- When a wheeled power station stands upright, its hydrogen cylinder rests end-on on a rubber buffer. This part spreads that load over the sheet bulkhead beneath, toward the bulkhead's stiff flanges.
- Datum: the cylinder's axis on the bulkhead's inner face. The flanges' inner faces are 101.5 and 102.5 mm away, on opposite sides.
- The bulkhead is 1.5 mm sheet, with an M5 clearance hole on the axis and M4 ones 80 mm from it toward each flange. Screws come from outside.
- The buffer is 40 mm across and 30 mm long, has an M5 thread in its foot, and needs room to bulge. The cylinder's end is 30 mm from the bulkhead, and the buffer should sit slightly squeezed.
- Standing load: 6 kg, 59 N. A 20 g knock: 1.2 kN. A slight lasting bend is then allowed, but the cylinder must stay put.
- One per machine, 1,200 a year.

Pressed in its middle, a 1.5 mm bulkhead would dish. The load has to reach the flanges, about 100 mm to either side, so the part is a beam 190 mm long that nearly fills the space between them.

It is 1.5 mm 5052 sheet, laser-cut and folded to a channel 49 mm wide and 16 mm high. The folds raise its section modulus from 18 mm³ for a flat strip to about 205. Inside, 46 mm leave the buffer 3 mm on each side to bulge. The sheet's own thickness gives the buffer its 1.5 mm of squeeze.

Standing, with the load spread over the buffer, 59 N × (190 − 20) mm / 4 = 2.5 N m, or 12 MPa. The squeeze presses harder than the weight: at some 200 N/mm, usual for a rubber buffer of this size, 1.5 mm make 300 N. Both together, at most 360 N, give 15 N m and about 75 MPa, well under the sheet's yield of some 190. The 20 g knock unloads the stop at the cylinder's neck, which kept up the squeeze, so its 1.2 kN act alone: 51 N m and about 250 MPa, which is past yield. The beam may then keep a slight bend, with the bulkhead behind it sharing the load; this is to be tested.

Clinch nuts near the ends take the screws from outside.

The part in build123d (millimetres):

```python
"""Buffer beam. Takes the cylinder's weight to the bulkhead's flanges when the case stands on its wheels."""

from math import radians, tan
from build123d import *

UP = (0, 0, 1)
SIDES = (-1, 1)
CLEAR = {3: 3.4, 4: 4.5, 5: 5.5, 6: 6.4}
CLINCH = {3: (4.2, 6.3, 1.5), 4: (5.4, 7.9, 2), 5: (6.4, 8.7, 2)}  # shank, body, high
DRAFT = 1.5
SHEET = 1.5
HEAVY = 3
BUFFER_D = 40
BEAM_W, BEAM_H, BEAM_L, BEAM_SCREW = BUFFER_D + 9, 16, 190, 80


def lean(depth, angle=DRAFT):
    """How far a drafted wall falls back over that depth."""
    return abs(depth) * tan(radians(angle))


def outline(points, plane=Plane.XY):
    """A face through corners (u, v) or (u, v, radius)."""
    with BuildSketch() as sketch:
        Polygon(*[p[:2] for p in points], align=None)
        for u, v, radius in (p for p in points if len(p) > 2):
            fillet(sketch.vertices().sort_by_distance((u, v, 0))[0], radius)
    return plane * sketch.face()


def mirrored(half):
    """The corners of one half, followed by those of the other."""
    return [*half, *((-p[0], *p[1:]) for p in half[::-1])]


def folded(line, t, plane=Plane.XZ, radius=None):
    """The section of sheet t thick that is bent along a middle line; the inside radius is t unless given."""
    ways = [Vector(b[0] - a[0], b[1] - a[1]).normalized() for a, b in zip(line, line[1:])]
    faces = {1: [], -1: []}
    for point, a, b in zip(line, [ways[0], *ways], [*ways, ways[-1]]):
        mitre, turn = Vector(-a.Y - b.Y, a.X + b.X) * (t / 2 / (1 + a.dot(b))), a.cross(b).Z
        for side, corners in faces.items():
            corner = (point[0] + side * mitre.X, point[1] + side * mitre.Y)
            corners.append((*corner, (radius or t) + t * (turn * side < 0)) if abs(turn) > 1e-6 else corner)
    return outline(faces[-1] + faces[1][::-1], plane)


def pegs(points, way, d, length, taper=0):
    """Round bars that start at the points and run that way."""
    planes = [Plane(Vector(*p), z_dir=way) for p in points]
    if taper:
        return [Solid.make_cone(d / 2, d / 2 - lean(length, taper), length, plane) for plane in planes]
    return [Solid.make_cylinder(d / 2, length, plane) for plane in planes]


def cut(shapes):
    add(shapes, mode=Mode.SUBTRACT)


def edges_at(z):
    """The edges of the piece in hand that lie at that height."""
    return edges().filter_by_position(Axis.Z, z - 0.01, z + 0.01).filter_by(Plane.XY)


def drill(points, way, d, depth, taper=0):
    cut(pegs(points, way, d, depth, taper))


def at_z(points, z):
    return [(x, y, z) for x, y in points]


def around(centre, dx, dy):
    """Points dx and dy to each side of a centre: four, or two if one of the sizes is 0."""
    return sorted({(centre[0] + a * dx, centre[1] + b * dy) for a in SIDES for b in SIDES})


def sheet_holes(points, d, z=0, t=HEAVY):
    drill(at_z(points, z), UP, d, t)


with BuildPart() as beam:
    extrude(folded(mirrored([((SHEET - BEAM_W) / 2, BEAM_H), ((SHEET - BEAM_W) / 2, SHEET / 2)]), SHEET), amount=BEAM_L / 2, both=True)
    fillet(edges_at(BEAM_H).filter_by(Axis.X), 6)
    sheet_holes([(0, 0)], CLEAR[5])
    sheet_holes(around((0, 0), 0, BEAM_SCREW), CLINCH[4][0])

result = beam.part
```
